A tension spring pulls on a lever through this piece, with up to 450 N. One end is clamped by a 6 mm rivet shank against a washer, its front face 17 mm from the ceiling frame. As the ladder opens, the piece swings in behind the lever, past a post 12 mm across whose axis is 159.6 mm from the rivet.

At the post it has the space between a plate's crown, 11 mm from the frame, and the lever's back, at 20 mm; the lever is 21 mm wide there. The line from rivet to spring hook must be able to reach the post's axis. The hook should pull about 20 mm from the frame, with a second position at least 8 mm nearer the rivet. Make 50,000 a year, for an unheated attic.

A straight bar would hit the post before its pull reached the axis. This one bends 20.5° at 160 mm from the rivet, round the post. The line to the outer hook hole then passes the axis by 2.1 mm, and to the inner one by 0.1 mm.

Flat wire 16 × 3 mm leaves 3 mm free on each side between crown and lever. Beyond the lever's edge the tip steps out 5 mm, which puts the hook 20.5 mm from the frame.

That step costs bending: 450 N × 5 mm on the section through the rivet hole gives 160 MPa, plus 16 MPa of direct pull. S235 is enough.

The hook holes are 6.5 mm, 11 mm apart, and shift the spring by 10.6 mm. The wire is bent on edge, then stepped, cropped, pierced and coined in one tool, tumbled and zinc plated.

The model, in OpenSCAD:

```openscad
/*
Spring link.

The origin is the rivet hole's centre, midway through the wire's thickness and 15.5 mm from the ceiling frame.
X runs along the shank toward the hook, and Z points away from the frame.
*/

$fn = 96;
bend_fn = 360;
eps = 0.01;

bar_t = 5.5;
crop_r = 16;
coin = 0.2;  // chamfer that presses the burr back at a hole
spring_w = 16;
spring_t = 3;
spring_edge_r = 0.8;
spring_bend = 160;
crook_angle = 20.5;
crook_r = 25;
crook_to_step = 31;
step_rise = 5;  // brings the spring clear of the frame
step_angle = 16;
step_r = 15;
crook_to_hook = 56;
hook_pitch = 11;
hook_hole = 6.5;
spring_end = 10;
hole_play = 0.2;  // round a shank
rivet_shank_d = 6;

// From the corner of a bend to where its arc begins.
function setback(radius, angle) = radius * tan(angle / 2);

step_run = step_rise / tan(step_angle);
rivet_hole = rivet_shank_d + hole_play;

module rivet_eye() rotate(180) children();

module crook() translate([spring_bend, 0, 0]) rotate(-crook_angle) children();

module inner_hook() crook() translate([crook_to_hook, 0, step_rise]) children();

module outer_hook() inner_hook() translate([hook_pitch, 0, 0]) children();

module section() {
    offset(r = spring_edge_r)
        square([spring_w - 2 * spring_edge_r, spring_t - 2 * spring_edge_r], center = true);
}

// Straight length along X.
module run(start, end) {
    translate([start - eps, 0, 0])
        rotate([90, 0, 90])
            linear_extrude(end - start + 2 * eps)
                section();
}

// Sets off along X from the origin and turns toward -Y.
module bend(radius, angle) {
    translate([0, -radius, 0])
        rotate(90 - angle)
            rotate_extrude(angle = angle, $fn = bend_fn)
                translate([radius, 0])
                    children();
}

module spring(stock = 0) {
    crook_setback = setback(crook_r, crook_angle);
    step_setback = setback(step_r, step_angle);
    slope = step_rise / sin(step_angle);

    run(-spring_end - stock, spring_bend - crook_setback);
    translate([spring_bend - crook_setback, 0, 0])
        bend(crook_r, crook_angle) section();

    crook() {
        run(crook_setback, crook_to_step - step_setback);
        translate([crook_to_step - step_setback, 0, 0])
            rotate([-90, 0, 0])
                bend(step_r, step_angle) rotate(90) section();
        translate([crook_to_step, 0, 0])
            rotate([0, -step_angle, 0]) {
                run(step_setback, slope - step_setback);
                translate([slope - step_setback, 0, 0])
                    rotate([90, 0, 0])
                        bend(step_r, step_angle) rotate(90) section();
            }
        translate([0, 0, step_rise])
            run(crook_to_step + step_run + step_setback,
                crook_to_hook + hook_pitch + spring_end + stock);
    }
}

// What is cropped from a bar to leave a convex end, `end` beyond the hole at the origin.
module scrap(end) {
    half_w = 0.75 * crop_r;
    corner = end - crop_r + sqrt(pow(crop_r, 2) - pow(half_w, 2));
    linear_extrude(2 * bar_t, center = true)
        difference() {
            translate([corner, -half_w])
                square([end + crop_r / 2 - corner, 2 * half_w]);
            translate([end - crop_r, 0])
                circle(r = crop_r, $fn = 192);
        }
}

// Through hole, coined on both faces.
module hole(d) {
    cylinder(d = d, h = 2 * bar_t, center = true);
    for (side = [0, 1])
        mirror([0, 0, side])
            translate([0, 0, spring_t / 2 - coin])
                cylinder(d1 = d, d2 = d + 2 * (coin + eps), h = coin + eps);
}

difference() {
    spring(stock = 2);
    rivet_eye() {
        scrap(spring_end);
        hole(rivet_hole);
    }
    inner_hook() hole(hook_hole);
    outer_hook() {
        scrap(spring_end);
        hole(hook_hole);
    }
}
```
